The post of a robot's wire spool holder has to be bolted to the side of the turret. There the casting has a machined upright pad, 83 mm wide and 53 high, with four M8 threads at 60 × 30 mm round its centre. The post is a 30 × 50 steel hollow section; it stands upright on the pad's centre line, its 30 mm side toward the pad, and starts 22 mm below the centre. With the arm that holds the spool, it carries 18.4 kg, centred 124 mm out from the pad and 340 above its middle, and the turret can jerk it sideways with 10 m/s². The holder comes off for transport, so the screws must be reachable with the post in place. Plan on 300 a year.

A hollow section cannot be screwed down by itself, so it gets a flat foot, welded to its side. S235 welds well to the post; the foot is laser-cut, 8 mm thick, and coated together with it.

At 84 × 54 mm with 6 mm corners, it covers the machined pad to its edges. The post lies against its middle over 49 mm, long enough for a weld down each side. The screws are 30 mm from the centre line and the post's side is at 15, so a 13 mm head keeps 8.5 mm from the post.

The foot would tip about its lower edge, 27 mm below the middle. Weight and an outward jerk together give 18.4 × (9.81 × 0.124 + 10 × 0.367) = 90 N m about it. The upper two screws take about 1000 N each, little for an M8.

The part in CadQuery (millimetres):

```python
"""Spool foot, drawn in its place on the turret: y points out from the pad, z up, and the pad's centre is at (-90, 168, 225)."""

import cadquery as cq

CLEAR = {3: 3.4, 4: 4.5, 5: 5.5, 6: 6.6, 8: 9.0, 10: 11.0, 16: 18.0}
SIDE_PAD_Y = 168
SPOOL_FOOT = (-132, -48)  # x from and to
SPOOL_FOOT_Z = (198, 252)
TURRET_PAD_TAPS = (60, 30)  # spacing in x and z
SPOOL_BRACKET_T = 8

result = (
    cq.Workplane("XZ", origin=(sum(SPOOL_FOOT) / 2, SIDE_PAD_Y, sum(SPOOL_FOOT_Z) / 2))
    .rect(SPOOL_FOOT[1] - SPOOL_FOOT[0], SPOOL_FOOT_Z[1] - SPOOL_FOOT_Z[0])
    .extrude(-SPOOL_BRACKET_T)
    .edges("|Y")
    .fillet(6)
    .faces(">Y")
    .workplane(centerOption="CenterOfBoundBox")
    .rarray(*TURRET_PAD_TAPS, 2, 2)
    .hole(CLEAR[8])
)
```
